The pivot of a pair of kitchen scissors has to join two hardened steel blades, each 1.4 mm thick, for good: the lower one, with a 2.6 mm hole, stays fixed to it, and the upper one, with a 3.7 mm hole, turns on it with about 0.1 mm of play. A curved spring washer, 3.7 x 7 x 0.4 mm, 0.7 mm high when free and with a rate of about 470 N/mm, lies on the upper blade and should press the blades together with about 70 N. Nothing may stand more than 3.5 mm above or below the face where the blades meet; a jammed squeeze puts about 140 N across the pivot, the tool is washed after use, and 200,000 are needed a year.

For 70 N the washer must be squeezed by 0.15 mm, to 0.55 mm. The journal is therefore 1.4 + 0.55 = 1.95 mm long and 3.6 mm in diameter. Below it a shoulder seats on the lower blade, so setting the tail can't clamp the upper one. The domed head is 7 mm across, to cover the washer, and tops out at 3.45 mm.

The setting force still passes through the journal. A solid tail flattened to 3.8 mm would have more area than the journal, 11.3 against 10.2 mm², so the journal would swell and bind. I give the tail a 1.8 mm hollow and roll it over to 3.8 x 0.5 mm, which takes far less force. The hollow stops 1.1 mm below the shoulder, so the stem is solid where the blades meet; 140 N there is 140 / 5.3 = 26 MPa in shear.

It is cold headed from 304 stainless wire and annealed, so that the tail rolls without splitting.

CAD program (CadQuery, mm):

```python
"""Rivet. The hollow tail is rolled over and grips the lower blade against the shoulder; the upper blade turns on the journal."""

import math

import cadquery as cq

blade_t = 1.4  # ground on both faces from 1.6 strip
tail_hole = 2.6
pivot_hole = 3.7
washer_fitted = 0.55
head_d = 7
head_h, head_rim = 1.5, 0.3
pivot_play = 0.1
journal_d = pivot_hole - pivot_play
journal_l = blade_t + washer_fitted  # head to shoulder, both formed in one die, within 0.05
tail_d, tail_h = 3.8, 0.5  # as rolled over
tail_r = 0.45
tail_bore, stem_solid = 1.8, 1.1  # the tail's hollow, and the solid length between it and the shoulder
pin_d = journal_d
stem_d = tail_hole
end_d = tail_d
end_h = tail_h
end_r = tail_r

rim = (head_d / 2, journal_l + head_rim)
crown = head_h - head_rim
dome_r = ((head_d / 2) ** 2 + crown**2) / (2 * crown)
half_angle = math.asin(head_d / 2 / dome_r) / 2
dome_mid = (
    dome_r * math.sin(half_angle),
    journal_l + head_h - dome_r * (1 - math.cos(half_angle)),
)

rivet = (
    cq.Workplane("XZ")
    .moveTo(0, journal_l + head_h)
    .threePointArc(dome_mid, rim)
    .lineTo(head_d / 2, journal_l)
    .lineTo(pin_d / 2, journal_l)
    .lineTo(pin_d / 2, 0)
    .lineTo(stem_d / 2, 0)
    .lineTo(stem_d / 2, -blade_t)
    .lineTo(0, -blade_t)
    .close()
    .revolve(360, (0, 0), (0, 1))
)
tail = cq.Workplane("XY").workplane(offset=-blade_t).circle(end_d / 2).extrude(-end_h)

result = (
    rivet.union(tail)
    .faces("<Z")
    .workplane(origin=(0, 0, 0))
    .hole(tail_bore, blade_t + end_h - stem_solid)
    .faces("<Z")
    .edges()
    .fillet(end_r)
)
```
